- Shuts the far end of an air bellows on a rehabilitation glove, airtight and for good.
- Depths count from the bellows' open end face. The bore is 8.4 mm and straight for 8 mm, then widens. The bellows is TPU, 70 Shore A, with a 0.8 mm wall round most of this bore.
- A nylon cap grips the bellows from 3 to 7.5 mm deep, in a 9.9 mm bore that is open along one side over 8.6 mm. The 10 mm stem must stay round there.
- Behind the end face, the cap leaves a room 12.8 mm across and 1.7 mm deep.
- Pressure: 150 kPa in use, 170 kPa at most, and vacuum to -80 kPa.
- Fitted by hand with a simple tool, before the cap.
- 100,000 a year, five to a glove.

The joint has to seal for good in a soft bore, so the stopper is TPU too: solvent cement then welds like to like. At 170 kPa the air pushes with 61 mm2 x 0.17 MPa = 10 N, which is only 0.05 MPa over 7 mm of cemented bore.

The shank is 8.8 mm under the flange and tapers to 8.6 mm, so it is tight all the way in. It is 7.5 mm long and so fills the stem to the end of the cap's grip, where the open side would let a hollow stem go oval. A 0.5 mm chamfer starts it.

A flange of 12 x 1.4 mm stops it at the end face and leaves 0.3 mm to the cap's wall, which catches it if the cement fails. The blind 4 mm bore takes the pin that presses it in, and keeps walls and floor near 2.5 mm for moulding. The mould parts under the flange, so no seam crosses the sealing shank.

CAD program (OpenSCAD, mm):

```openscad
/* Tip stopper. Shuts a bellows' tip. A pin in its bore presses it in up to its flange, wet with solvent cement; the tip cap's end wall stands behind it.
The bellows' end face lies at z = 3, and depths into the bellows run from there toward -z. */

$fn = 96;

SLIGHT_DRAFT = 0.6;
KNOB_L = 3;
// the stopper shuts the bellows' end, and keeps its stem round in the cap
STOPPER_D = 8.8;
STOPPER_BORE = 4;
STOPPER_FLOOR = 2.5;
STOPPER_LEAD = 0.5;
INLET_FLANGE = [12, 1.4];
COLLAR_L = 9;
NECK_L = COLLAR_L / 2;

// How far a drafted face moves over that height.
function lean(height, draft = SLIGHT_DRAFT) = abs(height) * tan(draft);

flange_d = INLET_FLANGE[0];
flange_t = INLET_FLANGE[1];
mouth = KNOB_L + flange_t;
floor_z = STOPPER_FLOOR - NECK_L;
stem_l = NECK_L + KNOB_L;

module stopper() {
    rotate_extrude()
        polygon([
            // stem, with its lead
            [0, -NECK_L],
            [STOPPER_D / 2 - lean(stem_l) - STOPPER_LEAD, -NECK_L],
            [STOPPER_D / 2 - lean(stem_l - STOPPER_LEAD), -NECK_L + STOPPER_LEAD],
            [STOPPER_D / 2, KNOB_L],
            // flange
            [flange_d / 2, KNOB_L],
            [flange_d / 2 - lean(flange_t), mouth],
            // blind bore, narrowing toward the floor
            [STOPPER_BORE / 2, mouth],
            [STOPPER_BORE / 2 - lean(mouth - floor_z), floor_z],
            [0, floor_z]
        ]);
}

stopper();
```
